- Softens the landing of a small air piston; one is needed at each end, and the same piece should serve both.
- Seat: a neck on the piston, 9.9 mm across and 1.5 mm long. At the lower end it must pass over a hexagon of 11.5 mm across corners and stay behind it.
- Bore round the piston: 20 mm.
- Landing faces: flat rings inside that bore, with a central hole of 14.2 mm at the top and 14 mm at the bottom.
- Held force after landing: up to 188 N.
- Air enters at the bore's wall and must reach the central hole while the piston is landed.
- Greased air, 5 to 60 °C, 150 landings a minute at each end.
- 4,000 a year.

A flat ring cut from 1.5 mm nitrile strip fills the neck's length, and nitrile stands grease and the temperature range. A steel-rule die cuts hole and outline in one stroke, so the notches cost nothing extra.

The hole is 9.5 mm: it stretches over the hexagon and then grips the 9.9 mm neck without glue. The outside is 19 mm, which leaves 0.5 mm all round for air.

A plain ring would seal against the landing face and shut the air out of the middle. Three notches, 3 mm wide, run in to a radius of 6.5 mm. That is inside the edge of both central holes, so air always has a path.

About 104 mm² of rubber is left on the upper landing face. At 188 N it carries 1.8 MPa.

The model, in build123d:

```python
"""Bumper."""

from build123d import *

BUMPER_D, BUMPER_BORE, BUMPER_T = 19, 9.5, 1.5
NOTCHES, NOTCH_W, NOTCH_R = 3, 3, 6.5  # they let the air past a bumper that has landed

with BuildPart() as bumper:
    with BuildSketch():
        Circle(BUMPER_D / 2)
        Circle(BUMPER_BORE / 2, mode=Mode.SUBTRACT)
        with PolarLocations(BUMPER_D / 2, NOTCHES):
            SlotOverall(BUMPER_D - 2 * NOTCH_R, NOTCH_W, mode=Mode.SUBTRACT)
    extrude(amount=BUMPER_T)

result = bumper.part
```
